- Keeps a bevel gear and a ball bearing apart on a 12 mm shaft in a greased gearbox, and turns with them at 56 rpm.
- Datum: where this shaft's axis crosses that of a second shaft at right angles.
- Gear hub: its face is 14 mm from the datum on one side. A keyway 4 mm wide cuts this face, from the bore out to 7.8 mm from the axis.
- Bearing 12x28x8: its inner ring's face is 23 mm from the datum on the other side. That ring's shoulder is 17.1 mm across, and only the ring may be touched.
- The second shaft's end screw comes within 9.2 mm of this axis, at the datum.
- An M5 end screw clamps the row of parts with up to 5 kN.
- Quantity: 1,200 a year.

Length is given by the two faces: 14 + 23 = 37 mm. The outside is squeezed between two limits. It must stay under the inner ring's 17.1 mm shoulder, and the screw head on the crossing shaft passes 9.2 mm from the axis. A diameter of 16 mm meets the first and leaves 1.2 mm to the screw.

With a bore of 12.2 mm, which slides over the shaft, the chamfered ends measure 58 mm², of which the gear's keyway leaves 52 mm² to bear on. At 5 kN that is 96 MPa, far below the yield of 6061-T6, so steel would only add mass. Grease protects it.

It is turned, drilled and parted from bar. The parted end is then faced, because both ends must be square to clamp the bearing straight. Chamfers of 0.3 mm clear the burrs.

The model, in OpenSCAD:

```openscad
// Shaft spacer.

$fn = 96;

GUIDE_Z = 3;
ROOM_BACK = 26;
MITRE_FROM = 14;

SPACER_FROM = GUIDE_Z - ROOM_BACK;
SPACER_BORE = 12.2;
SPACER_DIAMETER = 16;
SPACER_CHAMFER = 0.3;

// Half section of a ring from z0 to z1, with all four corners chamfered.
module half_section(bore, diameter, z0, z1, chamfer) {
    wall = (diameter - bore) / 2;
    height = z1 - z0;
    translate([bore / 2, z0])
        hull() {
            translate([chamfer, 0])
                square([wall - 2 * chamfer, height]);
            translate([0, chamfer])
                square([wall, height - 2 * chamfer]);
        }
}

module spacer() {
    rotate_extrude()
        half_section(SPACER_BORE, SPACER_DIAMETER, SPACER_FROM, MITRE_FROM, SPACER_CHAMFER);
}

spacer();
```
